Under the cast base of a robot arm is a round opening, through which the base motor is serviced. It needs a cover against dust, and against fingers reaching the cables.

Measured from the base's axis and its underside:
- The opening is 212 mm across. Round it is a flat-floored recess, 233 mm across and 5 mm deep.
- Six M4 threads in the recess floor lie on a 222 mm circle, at 30° and every 60° from there.
- The base stands on flat bars, so cover and screw heads must stay inside the recess. The heads are 2.2 mm high.
- The cover comes off only for motor service.
- It carries nothing but its own weight.
- 100 a year, indoor use.

With no load to carry, this is a flat disc, laser-cut from 2 mm S235 and powder coated. The recess decides the thickness: 2 mm of plate and 2.2 mm of screw head make 4.2 mm, which leaves 0.8 mm above the bars. A 3 mm plate would put the heads 0.2 mm below the base.

The disc is 232 mm across, so it drops into the recess with 0.5 mm all round and overlaps the opening by 10 mm. Six 4.5 mm holes on the 222 mm circle give the M4 screws enough play that the laser's accuracy will do and nothing is drilled afterwards. Their edges stay 2.75 mm inside the rim. Six screws hold the rim down without a gasket, which is enough against dust.

The model, in build123d:

```python
"""Bottom plate. The origin is on the base's axis, in the plate's outer face, 3 mm above the base's underside; Z points up."""

import math
from build123d import *

LEAD_IN = 0.5
PITCH = {3: 0.5, 4: 0.7, 5: 0.8, 6: 1, 8: 1.25, 10: 1.5, 12: 1.75, 16: 2, 9.525: 1.588}  # with 3/8-16 UNC
CLEAR = {3: 3.4, 4: 4.5, 5: 5.5, 6: 6.6, 8: 9, 12: 14}
Z = Vector(0, 0, 1)


def polar(pcd, count, start=0.0):
    return at_angles(pcd, [start + 360 * k / count for k in range(count)])


def at_angles(pcd, angles):
    return [(pcd / 2 * math.cos(math.radians(a)), pcd / 2 * math.sin(math.radians(a))) for a in angles]


BOTTOM_D = 232
BOTTOM_SHEET = 2
BOTTOM_SCREWS = polar(222, 6, 30)


def tap_drill(d):
    return round(d - PITCH[d], 1)


def drilled_depth(holes):
    """Full-diameter depth of the drill under a blind thread or reamed hole."""
    return holes.depth + (2.5 * PITCH[holes.d] if holes.kind == "tap" else 1 if holes.kind == "ream" else 0)


def bore(table):
    """Cuts a table of holes into the part that is being built."""
    for holes in table.values():
        r, over = holes.d / 2, 0.01 if holes.kind == "seat" else 1
        floor = holes.depth + (0.5 if "through" in holes.kind else 0)
        mouth = [(r + LEAD_IN + over, over), (r, -LEAD_IN)] if holes.kind == "seat" else [(r, over)]
        foot = [(r, -floor), (0, -floor)]
        if holes.kind in ("tap", "ream"):
            core = (tap_drill(holes.d) if holes.kind == "tap" else holes.d - 0.2) / 2
            foot = [(r, -floor), (core, -floor), (core, -drilled_depth(holes)), (0, -drilled_depth(holes))]
        tool = turned([(0, over), *mouth, *foot])
        add([Plane(p, z_dir=holes.way).location * tool for p in holes.points], mode=Mode.SUBTRACT)


def broken(profile):
    """The (r, z) corners of a turned profile; a third number is the size of a chamfer."""
    points = []
    for before, p, after in zip(profile[-1:] + profile, profile, profile[1:] + profile[:1]):
        for other in (before, after) if len(p) > 2 else ():
            share = p[2] / math.dist(p[:2], other[:2])
            points.append((p[0] + (other[0] - p[0]) * share, p[1] + (other[1] - p[1]) * share))
        points += [p] * (len(p) == 2)
    return points


def turned(profile):
    with BuildPart() as part:
        with BuildSketch(Plane.XZ):
            Polygon(*broken(profile), align=None)
        revolve(axis=Axis.Z)
    return part.part


def prism(sketch, z0, z1, plane=Plane.XY, taper=0.0):
    """The sketch, laid at z0 over the plane and drawn to z1."""
    with BuildPart() as part:
        for face in sketch.faces():
            face = face if face.normal_at().Z > 0 else -face
            solid = Solid.extrude_taper(face, Z * abs(z1 - z0), taper) if taper else Solid.extrude(face, Z * abs(z1 - z0))
            add(plane.offset(z0).location * (solid if z1 > z0 else solid.mirror(Plane.XY)))
    return part.part


def circle(r, at=(0, 0)):
    with BuildSketch() as sketch:
        with Locations(at):
            Circle(r)
    return sketch.sketch


outline = circle(BOTTOM_D / 2)
thick = BOTTOM_SHEET
cutouts = [(CLEAR[4], BOTTOM_SCREWS)]
holes = None

with BuildPart() as plate:
    add(prism(outline, 0, thick))
    for cutout in cutouts:
        for sketch in [circle(cutout[0] / 2, p) for p in cutout[1]] if isinstance(cutout, tuple) else [cutout]:
            add(prism(sketch, 0, thick), mode=Mode.SUBTRACT)
    bore(holes or {})

result = plate.part
```
